This is the tilting body of a robot's wrist, 2,000 a year, held in a fork 70 mm wide. Dimensions run from the wrist's centre, where the bend axis crosses the tool axis. One side turns on a 55 × 72 × 9 bearing, 25 to 34 mm out, and the other on a 60 × 78 × 10 bearing, 24 to 34 mm out. On the first side, the bend drive's 27 mm cup boss bolts on 23 mm out, by six M3 screws on a 19 mm circle round an 11 mm pilot bearing, with peaks of 43 N m. A diamond-coated shim, 0.1 mm thick, lies under the boss and gives a friction of 0.5, without which the screws would let it slip. At home, a 3 mm setting pin comes through the fork into this side, 39.5 mm behind the bend axis. In front, a 30 mm cartridge seats 41 mm out by its 3 mm flange, and a 60 mm gear ring lies on that flange, 44 mm out, both held by M3 screws on a 54 mm circle, and a nose bolts on 56 mm out by M4 screws on a 55 mm square. A bevel pair meets at the centre. All gears run in grease.

Three sets of bores meet inside one small block, so I cast it hollow and machine only the seats and the bend drive's recess, which is cut from the solid, 11 mm deep to the cup's seat. A356 in a permanent mould keeps it light at the arm's end, and a sand core forms the bevel chamber and its two openings, to the front and to the 78 mm bearing.

The body is 68 mm wide, 1 mm clear of the fork on each side, and 86 mm high with a round back about the bend axis. At the 78 mm bearing this leaves a little over 3 mm of wall after draft, but only 2 mm in front, between the bearing's bore and the floor of the 60 mm bore. That is its thinnest ring. A web between the cup's seat and the bevel chamber carries the bend torque.

Both side bearings are bored, then the front, so the axes cross where the bevels need them. The gear ring gets only six screws, above and below, because the other six would run into the side bearings. Tapped grease ports serve the bend drive and the bevels.

The part in CadQuery (millimetres):

```python
"""Wrist body."""

import math
import cadquery as cq

DRAFT = 1.2
LEAD_IN = 0.5
PITCH = {3: 0.5, 4: 0.7, 5: 0.8, 6: 1, 8: 1.25, 10: 1.5, 12: 1.75, 14: 2}
TAP_DRILL = {3: 2.5, 4: 3.3, 5: 4.2, 6: 5, 8: 6.8, 10: 8.5, 12: 10.2}
GREASE_SCREW = (6, 5)  # plugs of the wrist drives: thread, length
WRIST_HOME_PIN = 3
WAVE_D = 60
WAVE_PCD = 54
CUP_L = 21.5
CUP_BOSS_D = 27
CUP_PCD = 19
BEND_BEARING = (55, 72, 9)
TWIST_BEARING = (60, 78, 10)
PILOT_BEARING = (5, 11, 5)
B_HOME_R = 39.5
B_SPLINE_Y = 44.5
WRIST_R = 43
WRIST_HALF = 34
WRIST_NOSE = 56
NOSE_PITCH = 55
CARTRIDGE_D = 30
CARTRIDGE_SEAT = 41


def polar(r, angle):
    return r * math.cos(math.radians(angle)), r * math.sin(math.radians(angle))


def tapped(d, depth):
    """The sizes of a tapped hole: drill, thread, depth of the thread, depth of the drill."""
    return TAP_DRILL[d], d, depth, depth + 2.5 * PITCH[d]


def grease_way(depth):
    """The sizes of a drilled way whose mouth takes a grease screw."""
    d, length = GREASE_SCREW
    return TAP_DRILL[d], d, length + 2, depth


def section(y):
    """The outline of the casting at a height; it narrows both ways from the parting at y = 0."""
    by = abs(y) * math.tan(math.radians(DRAFT))
    flank = WRIST_HALF + 0.5
    slant = math.atan2(WRIST_R - flank, 16)
    t = math.tan(slant / 2)
    r = WRIST_R - by

    def hollow(angle):
        return -30 - 6 * t + (6 + by) * math.sin(angle), -flank - 6 + (6 + by) * math.cos(angle)

    def shoulder(angle):
        return -14 + 40 * t - (40 - by) * math.sin(angle), 40 - WRIST_R - (40 - by) * math.cos(angle)

    side = [
        (-WRIST_NOSE, by - flank),
        hollow(0), hollow(slant / 2), hollow(slant),
        shoulder(slant), shoulder(slant / 2), shoulder(0),
        (0, -r),
    ]
    far = [(x, -z) for x, z in side]
    return (
        cq.Workplane("XZ", origin=(0, y, 0))
        .moveTo(*side[0])
        .lineTo(*side[1])
        .threePointArc(side[2], side[3])
        .lineTo(*side[4])
        .threePointArc(side[5], side[6])
        .lineTo(*side[7])
        .threePointArc(polar(r, -45), (r, 0))
        .threePointArc(polar(r, 45), far[7])
        .lineTo(*far[6])
        .threePointArc(far[5], far[4])
        .lineTo(*far[3])
        .threePointArc(far[2], far[1])
        .lineTo(*far[0])
        .close()
        .val()
    )


B_CUP_Y = B_SPLINE_Y - CUP_L
T_SPLINE_SCREWS = [polar(WAVE_PCD / 2, a) for a in (-30, 0, 30, 150, 180, 210)]  # the other six would meet the side bearings

body = cq.Workplane(obj=cq.Solid.makeLoft([section(y) for y in (-WRIST_HALF, 0, WRIST_HALF)], True))

# the room of the mitre gears and the seat of the twist bearing
twist_r = TWIST_BEARING[1] / 2
twist_seat = WRIST_HALF - TWIST_BEARING[2]
twist_room = (
    cq.Workplane("XY")
    .moveTo(0, -16)
    .lineTo(15, -16)
    .tangentArcPoint((17, -14), relative=False)
    .lineTo(17, twist_seat - 1)
    .lineTo(73 / 2, twist_seat - 1)
    .lineTo(73 / 2, twist_seat)
    .lineTo(twist_r, twist_seat)
    .lineTo(twist_r, WRIST_HALF - LEAD_IN)
    .lineTo(twist_r + LEAD_IN, WRIST_HALF)
    .lineTo(0, WRIST_HALF)
    .close()
    .revolve(360, (0, 0, 0), (0, 1, 0))
)

# the seats of the bend bearing and the pilot bearing, round the boss of the cup
bend_r = BEND_BEARING[1] / 2
bend_seat = BEND_BEARING[2] - WRIST_HALF
pilot_r = PILOT_BEARING[1] / 2
bend_room = (
    cq.Workplane("XY")
    .polyline([
        (0, 11 - B_CUP_Y),
        (9 / 2, 11 - B_CUP_Y),
        (9 / 2, 3 - B_CUP_Y),
        (pilot_r, 3 - B_CUP_Y),
        (pilot_r, LEAD_IN - B_CUP_Y),
        (pilot_r + LEAD_IN, -B_CUP_Y),
        (CUP_BOSS_D / 2, -B_CUP_Y),
        (CUP_BOSS_D / 2, 1 - B_CUP_Y),
        (67 / 2, 1 - B_CUP_Y),
        (67 / 2, bend_seat),
        (bend_r, bend_seat),
        (bend_r, LEAD_IN - WRIST_HALF),
        (bend_r + LEAD_IN, -WRIST_HALF),
        (0, -WRIST_HALF),
    ])
    .close()
    .revolve(360, (0, 0, 0), (0, 1, 0))
)

# the bores of the nose
nose_bore = (
    cq.Workplane("XY")
    .polyline([
        (0, 0),
        (0, CARTRIDGE_D / 2),
        (LEAD_IN - CARTRIDGE_SEAT, CARTRIDGE_D / 2),
        (-CARTRIDGE_SEAT, CARTRIDGE_D / 2 + LEAD_IN),
        (-CARTRIDGE_SEAT, WAVE_D / 2),
        (LEAD_IN - WRIST_NOSE, WAVE_D / 2),
        (-WRIST_NOSE, WAVE_D / 2 + LEAD_IN),
        (-WRIST_NOSE, 0),
    ])
    .close()
    .revolve(360, (0, 0, 0), (1, 0, 0))
)

body = body.cut(twist_room).cut(bend_room).cut(nose_bore)

# screws and home pin
cup_face = cq.Workplane("XZ", origin=(0, -B_CUP_Y, 0))
body = (
    body
    .copyWorkplane(cup_face)
    .pushPoints([polar(CUP_PCD / 2, 60 * k) for k in range(6)])
    .cboreHole(*tapped(3, 9.5))
    .copyWorkplane(cq.Workplane("ZY", origin=(-CARTRIDGE_SEAT, 0, 0)))
    .pushPoints(T_SPLINE_SCREWS)
    .cboreHole(*tapped(3, 8))
    .copyWorkplane(cq.Workplane("ZY", origin=(-WRIST_NOSE, 0, 0)))
    .rarray(NOSE_PITCH, NOSE_PITCH, 2, 2)
    .cboreHole(*tapped(4, 11))
    .copyWorkplane(cq.Workplane("XZ", origin=(0, -WRIST_HALF, 0)))
    .pushPoints([(B_HOME_R, 0)])
    .cboreHole(WRIST_HOME_PIN - 0.2, WRIST_HOME_PIN, 6, 7)
)

# grease ways
body = (
    body
    .copyWorkplane(cup_face)
    .pushPoints([(29, 0), (0, -29)])
    .hole(8, 5)
    # inlet and vent
    .copyWorkplane(cq.Workplane("YZ", origin=(WRIST_R, 0, 0)))
    .pushPoints([(2 - B_CUP_Y, 0)])
    .cboreHole(*grease_way(13))
    .copyWorkplane(cq.Workplane("YX", origin=(0, 0, -WRIST_R)))
    .pushPoints([(2 - B_CUP_Y, 0)])
    .cboreHole(*grease_way(13))
    # mitre gears
    .copyWorkplane(cq.Workplane("YZ", origin=(WRIST_R, 0, 0)))
    .pushPoints([(8, 0)])
    .cboreHole(*grease_way(28))
)

result = body
```
